- One half of the cover round a robot's shoulder joint and the neck leading to it. 100 a year.
- Datum: where the joint's axis (z) crosses the middle of its bracket; x along the arm, away from the body; this half lies at positive y.
- Drive: its flange is 90 mm across, centred on z.
- Bracket: faces at z ±12; an M3 thread at x −60, y 23.5 in each face.
- Two fork cheeks swing past at z ±45, 120 degrees each way. The hollow between them comes within 55 mm of the axis.
- The body's shoulder ring ends at x −80. The neck turns against it, so the cover must be round there.
- The other half meets it at y 0.
- It has to go on sideways between the cheeks' planes.
- Knocks only; no oil.

The cover has to be a barrel where the fork swings and a round neck where it turns against the body. I give the barrel a 51 mm radius, nearly 4 mm inside the fork's hollow at its nearest, and flat ends at z ±44.4, 0.6 mm from the cheeks. The neck is 88 mm across and starts 0.5 mm from the shoulder ring. A smooth blend joins the two.

Both flat ends have a 91 mm opening, so the drive's flange can pass along the axis with the cover on. One M3 screw holds the half, and the long seam against the other half keeps it from turning. The screw sits at the foot of a well that reaches down to the bracket, with 3 mm under its head.

The skin is 2 mm. A mould would open along y, and the well lies across that with hollow behind it, so it would need loose cores. At this volume I sinter it in PA12 and paint it. A fine groove and a 3 mm hole mark the neck's end.

The part in build123d (millimetres):

```python
"""Inner shoulder shell. Half the cover of a pitch drive and of the neck that leads to it."""

import math
from bisect import bisect
from dataclasses import dataclass
from itertools import accumulate
from build123d import *

SHOULDER_X = 242
UPPER_ARM = 300
CLEAR = {2.5: 2.9, 3: 3.4, 4: 4.5, 5: 5.5, 6: 6.6, 8: 9}
BEARINGS = {6803: (17, 26, 5), 6804: (20, 32, 7), 6805: (25, 37, 7), 9008: (90, 106, 8)}  # 9008: thin crossed rollers
WELL = 6.4
SEAM = 0.6


@dataclass(frozen=True)
class Drive:
    """A joint drive on its own z axis: the output face is z = 0, and all else lies below it"""

    size: int
    ratio: int
    rated: int
    peak: int
    od: int  # the reducer's flange
    nose: int  # its crossed roller bearing
    nose_l: int
    gear_l: int
    out: int  # the output flange, its bolt circle, thread and screws
    out_pcd: int
    out_m: int
    out_n: int
    mount_pcd: int
    mount_m: int
    mount_l: int
    body: int
    stator: int
    stack: int
    brake: int
    tie_pcd: int
    tie_m: int
    length: int
    grams: tuple  # reducer, stator, magnet ring, brake, drive board
    hollow: bool = False  # an arm's gear round the wide bore of the leg's drives

    name = property(lambda d: f"{d.size}{'H' * d.hollow}")
    leg = property(lambda d: d.size > 20)
    wide = property(lambda d: d.leg or d.hollow)
    bearing = property(lambda d: 6805 if d.wide else 6803)
    idler = property(lambda d: 6805 if d.leg else 6804)
    stub_bore = property(lambda d: BEARINGS[d.idler][0] - 5)
    journal = property(lambda d: BEARINGS[d.bearing][0])
    hub = property(lambda d: d.journal - 1)
    magnet_seat = property(lambda d: d.journal + 3)
    race = property(lambda d: BEARINGS[d.bearing][1] - 2.6)  # a shoulder of this bore touches the outer ring only
    seal = property(lambda d: (37, 5) if d.wide else (25, 3))
    tube = property(lambda d: 18 if d.wide else 12)
    pilot = property(lambda d: 34 if d.wide else 24)
    flange = property(lambda d: {28: 8, 32: 6.5}[d.size] if d.leg else 5)  # the housing's, which the mounting screws pass
    floor = property(lambda d: 6 if d.leg else 4)
    board_m = property(lambda d: 3 if d.leg else 2.5)
    z_flange = property(lambda d: -d.gear_l - d.flange)
    z_wall = property(lambda d: -d.gear_l - (13 if d.wide else 9))
    z_rear = property(lambda d: d.z_wall - d.stack - 0.5)  # the rear bearing's inner face
    z_end = property(lambda d: d.z_rear - SPIGOT)
    z_plate = property(lambda d: d.z_end - BEARINGS[d.bearing][2])
    z_brake = property(lambda d: d.z_plate - d.brake)
    z_board = property(lambda d: d.z_brake - BOARD_POST)
    z_shaft = property(lambda d: d.z_brake - 3)  # the rotor shaft's rear end
    z_tube = property(lambda d: d.z_board - 0.4)  # the cable tube's
    z_floor = property(lambda d: d.floor - d.length)  # inside the cup
    trunk = property(lambda d: LEG_TRUNK if d.wide else ARM_TRUNK)
    sockets = property(lambda d: (XT60, LEG_SIGNALS) if d.leg else (XT30, ARM_SIGNALS))
    port = property(lambda d: 19 if d.leg else 13)  # the windows to those sockets in an idler cup's side; a plug passes their bushes
    port_spread = property(lambda d: 18 if d.leg else 22)
    port_angles = property(lambda d: (180 - d.port_spread, 180 + d.port_spread))
    z_port = property(lambda d: d.z_floor + d.port / 2 + 0.2)
    rim = property(lambda d: d.stator / 2 - 1)  # from the axis to the sockets' mouths
    inlet_d = property(lambda d: 16 if d.wide else 11)  # the hole in an end cup's floor for the lead that is soldered on behind it
    inlet = property(lambda d: (d.inlet_d - d.stator) / 2 + 0.5)  # its y
    anchor = property(lambda d: 18 if d.wide else 12)  # from the axis to the soldered end of the lead that leaves through the tube
    lead_hole = property(lambda d: 8 if d.leg else 6)
    disc = property(lambda d: d.stator - 2 * d.lead_hole - 3)  # the brake's, clear of the motor's leads
    lead_r = property(lambda d: (d.stator - d.lead_hole) / 2 - 1.5)
    z_cam = property(lambda d: -d.gear_l + 3)

    def outputs(self, z=0):
        return circle(self.out_pcd, self.out_n, 180 / self.out_n, z)

    def dowel(self, z=0):
        return [(0, self.out_pcd / 2, z)]

    def mounts(self, z=0):
        return circle(self.mount_pcd, 8, 22.5, z) if self.leg else circle(self.mount_pcd, 6, 0, z)

    def holds(self, z=0):
        return circle(self.mount_pcd, 2, 90, z)

    def ties(self, z=0):
        return circle(self.tie_pcd, 4, 45, z)

    def posts(self, z=0):
        return circle(self.stator - 9, 3, 0, z)

    def leads(self, z=0):
        return [(*polar(self.lead_r, LEAD_ANGLE), z)]


SPIGOT = 2
BOARD_POST = 5
LEAD_ANGLE = 60
LEG_TRUNK = 6
ARM_TRUNK = 4
XT30, XT60 = (10, 10.3, 5.3), (16, 15.6, 8.2)  # depth, width and height of the two-pole sockets for 48 V: 15 A and 30 A
ARM_SIGNALS, LEG_SIGNALS = (7, 10, 5), (7, 16, 5)  # and of those for 24 V and signals: 8 and 14 poles in two rows, 2 mm pitch, 3 A
D14 = Drive(14, 100, 14, 28, 70, 57, 16, 26, 50, 42, 4, 4, 64, 3, 20, 59, 45, 13, 9, 51, 3, 83, (330, 75, 13, 55, 20))
D17 = Drive(17, 120, 39, 55, 80, 66, 18, 28, 58, 48, 5, 4, 73, 3, 20, 67, 52, 15, 12, 59, 3, 89, (470, 115, 40, 95, 26))
D20 = Drive(20, 160, 64, 120, 90, 75, 19, 28, 64, 54, 5, 4, 83, 4, 20, 76, 60, 15, 12, 68, 3, 89, (680, 165, 60, 130, 32))
A1_X = 160
SKIN = 2
UPPER_SEAM = 175
NECK_SEAM = -72
NECK_HOLE = (-66, 10)
PIN_HOLE = 3
FORKS = {  # drive, half gap, cheek radius, the roll drive at its yoke
    "Shoulder": (D20, 45, 33, D17), "Elbow": (D17, 45, 33, D14), "Wrist": (D14, 42, 27, D14),
}
BRACKETS = {  # the drive whose bolt circle it sits on, reach, half width, cover screws
    "Shoulder": (D20, SHOULDER_X - A1_X, 30, [(-60, 23.5), (-60, -23.5)]),
    "Elbow": (D17, 102, 34, [(x, y) for x in (-86, -58) for y in (29.5, -29.5)]),
    "Wrist": (D14, 45, 24, []),
}
BARREL_ROWS = {
    "Shoulder": [(A1_X + 2.5 - SHOULDER_X, 44, 44, 2), (-64, 44, 44, 2), (-50, 44.5, 46, 2.2), (-36, 46, 58, 3.2), (-20, 49, 70, 5.5), (-4, 51, 76, 8), (51, 51, 76, 8)],
    "Elbow": [(UPPER_SEAM + 0.5 - UPPER_ARM, 43.5, 43.5, 2), (-90, 42.5, 43, 2), (-66, 42.5, 44, 2.1), (-50, 42.5, 47, 2.4), (-34, 43, 60, 3.6), (-18, 43.5, 71, 6),
              (-3, 44, 76, 8), (44, 44, 76, 8)],
}
X, Y, Z = Vector(1, 0, 0), Vector(0, 1, 0), Vector(0, 0, 1)
CUT, KEEP, FAR = Mode.SUBTRACT, Mode.INTERSECT, 900


def polar(r, angle):
    return r * math.cos(math.radians(angle)), r * math.sin(math.radians(angle))


def circle(pcd, count, first=0, z=0):
    return [(*polar(pcd / 2, first + 360 * k / count), z) for k in range(count)]


def at_z(z, points):
    return [(p[0], p[1], z) for p in points]


def outline(points):
    """A face through corners (u, v) or (u, v, radius)."""
    spots, arcs = [Vector(p[0], p[1]) for p in points], []
    for k, p in enumerate(points):
        here, r = spots[k], p[2] if len(p) > 2 else 0
        a, b = (spots[k - 1] - here).normalized(), (spots[(k + 1) % len(spots)] - here).normalized()
        half = math.acos(max(-1, min(1, a.dot(b)))) / 2
        arcs.append((here + a * (r / math.tan(half)), here + (a + b).normalized() * (r / math.sin(half) - r), here + b * (r / math.tan(half))) if r else (here,))
    edges = []
    for arc, after in zip(arcs, arcs[1:] + arcs[:1]):
        edges += [Edge.make_three_point_arc(*arc)] if len(arc) > 1 else []
        edges.append(Edge.make_line(arc[-1], after[0]))
    return Face(Wire(edges))


def rect(u0, u1, v0, v1, r=0):
    return outline([(u0, v0, r), (u1, v0, r), (u1, v1, r), (u0, v1, r)])


def along_x(face, x0, x1, mode=Mode.ADD):
    """Extrudes a face drawn in (y, z); along_z takes (x, y)."""
    return extrude(Plane.YZ.offset(x0) * face, x1 - x0, dir=X, mode=mode)


def along_z(face, z0, z1, mode=Mode.ADD):
    return extrude(Plane.XY.offset(z0) * face, z1 - z0, dir=Z, mode=mode)


def block(x0, x1, y0, y1, z0, z1, mode=Mode.ADD):
    return along_z(rect(*sorted((x0, x1)), *sorted((y0, y1))), z0, z1, mode)


def turned(profile, at=Plane.XY, mode=Mode.ADD):
    """Revolves corners (diameter, z) or (diameter, z, chamfer) about the plane's normal."""
    spots, points = [Vector(p[0] / 2, p[1]) for p in profile], []
    for k, p in enumerate(profile):
        ways = [(spots[j % len(spots)] - spots[k]).normalized() * p[2] for j in (k - 1, k + 1)] if len(p) > 2 and p[2] else [Vector()]
        points += [tuple(spots[k] + way)[:2] for way in ways]
    return revolve(at * (Plane.XZ * outline(points)), Axis(at.origin, at.z_dir), mode=mode)


def sunk(points, way, profile, mode=CUT):
    """One turned shape at each point, its z along way."""
    add([turned(profile, Plane(p, z_dir=way), Mode.PRIVATE) for p in points], mode=mode)


def drill(points, way, d, depth, mode=CUT):
    """Holes that begin at the points; way points out of them."""
    sunk(points, way, [(0, 0), (d, 0), (d, -depth), (0, -depth)], mode)


def counterbore(points, way, d, depth, head, seat):
    sunk(points, way, [(0, 0), (head, 0), (head, -seat), (d, -seat), (d, -depth), (0, -depth)])


def cross_section(x, y0, y1, z0, z1, n, mid, half_only):
    """The outline across x: y0 to y1 wide at height mid, z0 to z1 high. n: 2 is an ellipse, 6 nearly square."""
    y, half, edges = (y0 + y1) / 2, (y1 - y0) / 2, []
    for high, power in zip((z1 - mid, z0 - mid), n):
        turns = [k * math.pi / 400 for k in range(401)]
        rise = [abs(math.sin(t)) ** (2 / power) if 0 < k < 400 else 0 for k, t in enumerate(turns)]
        fine = [Vector(x, y + half * math.copysign(abs(math.cos(t)) ** (2 / power), math.cos(t)), mid + high * r) for t, r in zip(turns, rise)]
        run = [0, *accumulate((b - a).length for a, b in zip(fine, fine[1:]))]
        spots = [(bisect(run, s := run[-1] * k / 16) - 1, s) for k in range(1, 16)]
        points = [fine[0], *(fine[i] + (fine[i + 1] - fine[i]) * ((s - run[i]) / (run[i + 1] - run[i])) for i, s in spots), fine[-1]]
        ways = [Vector(0, 0, way * high).normalized() * (run[-1] / 16) for way in (1, -1)]
        edges.append(Edge.make_spline(points, ways, parameters=list(range(17)), scale=False))
        if half_only:
            return Wire([edges[0], Edge.make_line((x, y0, mid), (x, y1, mid))])
    return Wire(edges)


def closing(row, depth, how):
    """Rows that close an end over depth: a "dome", a barrel about "z", or "flat" with an edge of that radius."""
    x, y0, y1, z0, z1, n, mid = row
    y, out = (y0 + y1) / 2, []
    for f in (0.12, 0.2, 0.3, 0.4, 0.5, 0.6, 0.7, 0.8, 0.87, 0.93, 0.97, 0.99, 1):
        fy, fz = {"dome": (f, f), "z": (f, 1 - (1 - f) ** 4 * 0.5), "flat": (1, 1)}[how]
        edge = abs(depth) * (1 - f) * (how == "flat")
        out.append((x + depth * (1 - math.sqrt(1 - f * f)), y + (y0 - y) * fy + edge, y + (y1 - y) * fy - edge, mid + (z0 - mid) * fz + edge,
                    mid + (z1 - mid) * fz - edge, n, mid))
    return out


def even(rows):
    """Rows at even steps, on curves that pass through the given ones and never overshoot them."""
    flat = [(*r[:5], *r[5], r[6]) for r in rows]
    steps = [math.hypot(b[0] - a[0], max(abs(v - u) for u, v in zip(a[1:5], b[1:5]))) for a, b in zip(flat, flat[1:])]
    rates = [[(v - u) / h for u, v in zip(a, b)] for a, b, h in zip(flat, flat[1:], steps)]
    slopes = [rates[0], *([2 * p * q / (p + q) if p * q > 0 else 0 for p, q in zip(a, b)] for a, b in zip(rates, rates[1:])), rates[-1]]
    out, count = [], 24
    for i in range(count):
        s, k = i * sum(steps) / (count - 1), 0
        while k < len(steps) - 1 and s > steps[k]:
            s, k = s - steps[k], k + 1
        t, h = s / steps[k], steps[k]
        r = [(1 + 2 * t) * (1 - t) ** 2 * a + t * (1 - t) ** 2 * h * p + t * t * (3 - 2 * t) * b + t * t * (t - 1) * h * q
             for a, b, p, q in zip(flat[k], flat[k + 1], slopes[k], slopes[k + 1])]
        out.append((*r[:5], (r[5], r[6]), r[7]))
    return out


def body(rows, wall=0, start=None, end=None, half=False, at=Plane.XY):
    """A smooth solid along x through rows (x, y0, y1, z0, z1, n, mid), or with wall the room inside it. half: only what lies above mid."""
    if wall:
        slope = lambda k, i: (rows[min(k + 1, len(rows) - 1)][i] - rows[max(k - 1, 0)][i]) / (rows[min(k + 1, len(rows) - 1)][0] - rows[max(k - 1, 0)][0])
        rows = [(r[0], *(r[i] + wall * math.hypot(1, slope(k, i)) * (1 if i % 2 else -1) for i in range(1, 5)), *r[5:]) for k, r in enumerate(rows)]
    for way, how in ((1, start), (-1, end)):
        first, rest = (rows[0], rows[1:]) if way > 0 else (rows[-1], rows[-2::-1])
        first = (first[0] + way * (wall if how else -bool(wall)), *first[1:])
        rows = ((closing(first, way * (how[0] - wall), how[1]) if how else [first]) + rest)[::way]
    return Solid.make_loft([at * cross_section(*r[:6], r[6] - 0.3 * (half and bool(wall)), half) for r in even(rows)])


def centred(rows):
    return [(x, -y, y, -z, z, (n, n), 0) for x, y, z, n in rows]


def web(joint):
    """Half the thickness of a bracket's ring, on which the drive's flange sits."""
    d, gap = FORKS[joint][:2]
    return gap + d.z_flange


def ring_seam(x, wide, high):
    """A groove round a cover that is an ellipse of these half sizes there."""
    floor = Face(Wire(Edge.make_ellipse(wide - SEAM, high - SEAM)))
    along_x(Face(Wire.make_circle(high + 6), [floor.outer_wire()]), x - SEAM / 2, x + SEAM / 2, CUT)


SCREWED = {"Shoulder": 1, "Elbow": -1}  # from above or from below
joint = "Shoulder"
side = 1

d, gap = FORKS[joint][:2]
rows, top, h, screws = centred(BARREL_ROWS[joint]), gap - 0.6, web(joint), [p for p in BRACKETS[joint][3] if p[1] > 0]
end, s = (rows[-1][0], "z"), SCREWED[joint]
with BuildPart() as part:
    add(body(rows, end=end))
    block(-FAR, FAR, 0.05, FAR, -top, top, KEEP)
    with BuildPart(mode=CUT):
        add(body(rows, SKIN, end=end))
        block(-FAR, FAR, -FAR, FAR, SKIN - top, top - SKIN, KEEP)
        drill(at_z(s * h, screws), -Z * s, WELL + 3.4, gap)
    drill([(0, 0, gap)], Z, d.od + 1, 2 * gap)
    counterbore(at_z(s * gap, screws), Z * s, CLEAR[3], gap, WELL, gap - h - 3)
    if joint == "Shoulder":
        ring_seam(NECK_SEAM, rows[0][2], rows[0][4])
        drill([(NECK_HOLE[0], 50, NECK_HOLE[1])], Y, PIN_HOLE, 12)
    if side < 0:
        mirror(about=Plane.XZ, mode=Mode.REPLACE)

result = part.part
```
